- Holds the pivot on which a robot's pair of support wheels rocks, so that all wheels touch uneven road.
- Datum: the pivot's axis, lengthwise, midway between two upright side plates whose inner faces are 130 mm apart.
- Each plate has two 3.4 mm holes, 4.5 mm above and below the datum's height.
- Pivot: a 6 x 20 mm dowel pin, fixed here.
- The rocking bar on it is 12 mm square and takes 12 mm of the pin. Slots in the plates hold it lengthwise, its middle 11 mm from the line of the 3.4 mm holes. It swings 2° each way and must not rub.
- Load: up to 30 N upward at the pivot.
- Spray may reach it. Five a year.

The pin's length sets the depth: 20 mm less 12 mm for the rocking bar and 2 mm of air leaves 6 mm. So a 6 x 16 mm flat bar of 6061-T6, sawn to 130 mm, spans the plates and needs no other shaping.

Upright, it is stiff the way the wheels push. At the pivot's hole, 30 N bends it with 30 x 130 / 4 = 975 N mm over 242 mm³, or 4 MPa.

The hole is reamed to 5.98 mm, so the pin is pressed in and stays put while the bar swings on it. Each end has two M3 threads, 9 mm apart and 8 mm deep, tapped in a jig. Two screws an end keep the beam from turning, and 1.5 mm of metal is left beside each thread.

CAD program (build123d, mm):

```python
"""Rocker beam. It stands between the side plates, and the rocker's pivot is pressed into it."""

from build123d import *

SIDES = (1, -1)
PLATE_Y = 65
BEAM_SIZE = (6, 16)
BEAM_PITCH = 9
BEAM_TAP = (8, 10)
PIVOT = (6, 20)                     # ISO 2338
BEAM_BORE = PIVOT[0] - 0.02
TAP_DRILL = {2: 1.6, 2.5: 2.05, 3: 2.5, 4: 3.3, 5: 4.2, 8: 6.8}


def tapped_hole(d, thread, depth):
    """A blind tapped hole down from the origin, with its drill's point."""
    r = TAP_DRILL[d] / 2
    return turned([(d, 0), (d, -thread), (2 * r, -thread), (2 * r, -depth), (0, -depth - 0.6 * r)], [(0, 0)])


def turned(outside, inside=None):
    """A round piece from its two profiles, (diameter, z), both listed from the same end; solid if there is no inside."""
    inside = inside or [(0, outside[0][1]), (0, outside[-1][1])]
    with BuildPart() as piece:
        with BuildSketch(Plane.XZ):
            Polygon(*[(d / 2, z) for d, z in outside + inside[::-1]], align=None)
        revolve(axis=Axis.Z)
    return piece.part


with BuildPart() as beam:
    Box(BEAM_SIZE[0], 2 * PLATE_Y, BEAM_SIZE[1])
    Cylinder(BEAM_BORE / 2, BEAM_SIZE[0], rotation=(0, 90, 0), mode=Mode.SUBTRACT)
    for s in SIDES:
        for k in SIDES:
            add(Plane((0, s * PLATE_Y, k * BEAM_PITCH / 2), z_dir=(0, s, 0)) * tapped_hole(3, *BEAM_TAP), mode=Mode.SUBTRACT)

result = beam.part
```
